The upper floor of a robot's base, 200 a year. Datum: the mast's axis; distances in mm, mirrored left and right.

- Six posts under it take M6 screws: 110 out, 120 ahead; 115 out, 48 behind; 160 out, 120 behind.
- The mast's foot, 100 square, is held by four M6 screws on a 76 square. It brings up to 106 N·m, fore and aft.
- Two batteries, together 154 × 181, stand through this level, centred 146 behind. They need 4 all round and leave rearward. Their two straps are screwed down 100 out, at 100 and 185 behind.
- Suspension springs with 28 mm caps rise past it, 156 out and 75 ahead.
- Two rubber stops with M6 studs, 10 long, hang below it, 156 out, level with the axis.
- Find room for a 64 × 54 converter, a fuse, a breaker and cable passages.

The skirt round it leaves a radius of 285.

A flat plate does all this, so it is laser-cut from 6 mm aluminium. That thickness gives the stops' M6 studs one diameter of thread.

The plate is 360 mm wide and 362 mm long. A notch 162 mm wide, open to the rear, starts 51.5 mm behind the axis, just clear of the mast's foot. The batteries lift and slide out without the deck coming off. The two wings beside it carry straps, converter, fuse and breaker. In front the plate narrows to 264 mm, which passes the spring caps by almost 10 mm.

The mast pulls hardest at its screws: 106 N·m/(2 × 0.076 m) = 700 N each. Under such a changing load the screws must be drawn up tight, so the holes are 8.7 mm for steel clinch nuts pressed in from below. The inner corners of notch and nose have 6 mm radii.

The model, in build123d:

```python
"""Deck. It carries the column and the upper buffers, and is notched for batteries and springs."""

from build123d import *

PLATE = 6
CLEAR = {3: 3.4, 4: 4.5, 5: 5.5, 6: 6.6, 8: 9}  # clearance holes, ISO 273
CLINCH = {4: (5.4, 7.9, 2), 6: (8.7, 11, 4)}  # hole, body, height
GROMMET_HOLE = 20
PILLAR_AT = ((110, -120), (115, 48), (160, 120))
DECK_W, DECK_FRONT, DECK_REAR, DECK_R = 360, -140, 222, 40
DECK_NOSE_W, DECK_NOSE_Y = 264, -30  # it is narrower in front, between the springs
MOTOR_X = 182
OUTLET_X = 110
PIVOT_Y = -150
PIVOT_END_PLAY = 0.5
BLOCK_SIZE = (50, 48, 30)
BUSH_T = 1
SLEEVE_L = BLOCK_SIZE[0] + 2 * BUSH_T + PIVOT_END_PLAY
PIVOT_X = MOTOR_X - SLEEVE_L / 2  # the middle of carrier, spring and buffers
SPRING_Y = -75
DROOP_BUFFER_Y = -50
BATTERY_W = 77
BATTERY_L = 181
BATTERY_Y = 146
BATTERY_PLAY = 4  # all round the pair, taken up by foam: each case may be 2 oversize
POCKET_W, POCKET_L = 2 * (BATTERY_W + BATTERY_PLAY), BATTERY_L + 2 * BATTERY_PLAY
STRAP_SCREW_X = 100
STRAP_Y = (100, 185)
EAR_LUG = 7  # from a module's case to its screws
FOOT_SCREWS = 76
CONVERTER_AT, CONVERTER_SIZE = Pos(-139, 168) * Rot(0, 0, 90), (64, 54, 22)
FUSE_AT, BREAKER_AT, PANEL_HOLE = (125, 182), (125, 135), 12.5
FRONT_GROMMET, MOTOR_GROMMET, WING_GROMMET = (80, -120), (OUTLET_X, -70), (124, 85)
SIDES = (1, -1)  # left, right
CORNERS = [(1, -1), (-1, -1), (1, 1), (-1, 1)]  # front left, front right, rear left, rear right


def lugs(at, size):
    """The two screws of a module."""
    return [tuple((at * Pos(side * (size[0] / 2 + EAR_LUG), 0)).position)[:2] for side in SIDES]


def mirrored(x, y):
    return [(side * x, y) for side in SIDES]


PILLARS = [point for at in PILLAR_AT for point in mirrored(*at)]
PIVOTS, SPRINGS, BUFFERS, DROOP_BUFFERS = (mirrored(PIVOT_X, y) for y in (PIVOT_Y, SPRING_Y, 0, DROOP_BUFFER_Y))
FOOT_HOLES = [(i * FOOT_SCREWS / 2, j * FOOT_SCREWS / 2) for i, j in CORNERS]
STRAP_SCREWS = [(side * STRAP_SCREW_X, y) for y in STRAP_Y for side in SIDES]
CONVERTER_SCREWS = lugs(CONVERTER_AT, CONVERTER_SIZE)
DECK_GROMMETS = [FRONT_GROMMET, *mirrored(*MOTOR_GROMMET), *mirrored(*WING_GROMMET)]


def holes(points, diameter):
    """Holes in the sketch that is being drawn."""
    with Locations(*points):
        Circle(diameter / 2, mode=Mode.SUBTRACT)


DECK_TAPS = CONVERTER_SCREWS + STRAP_SCREWS

with BuildPart() as deck:
    with BuildSketch() as plate:
        with Locations((0, (DECK_FRONT + DECK_REAR) / 2)):
            Rectangle(DECK_W, DECK_REAR - DECK_FRONT)
        fillet(plate.vertices().group_by(Axis.Y)[-1], DECK_R)
        with Locations((0, BATTERY_Y)):
            Rectangle(POCKET_W, POCKET_L, mode=Mode.SUBTRACT)
        with Locations(*mirrored(DECK_W / 2, DECK_FRONT)):
            Rectangle(DECK_W - DECK_NOSE_W, 2 * (DECK_NOSE_Y - DECK_FRONT), mode=Mode.SUBTRACT)
        fillet(plate.vertices().filter_by(lambda v: abs(v.X) < POCKET_W / 2 + 1 or v.Y < 0), 6)
        with Locations((0, -98)):  # lightening
            RectangleRounded(100, 44, 12, mode=Mode.SUBTRACT)
        holes(PILLARS, CLEAR[6])
        holes(FOOT_HOLES, CLINCH[6][0])
        holes(DECK_GROMMETS, GROMMET_HOLE)
        holes([FUSE_AT, BREAKER_AT], PANEL_HOLE)
        holes(BUFFERS, 6)
        holes(DECK_TAPS, 4)
    extrude(amount=PLATE)

result = deck.part
```
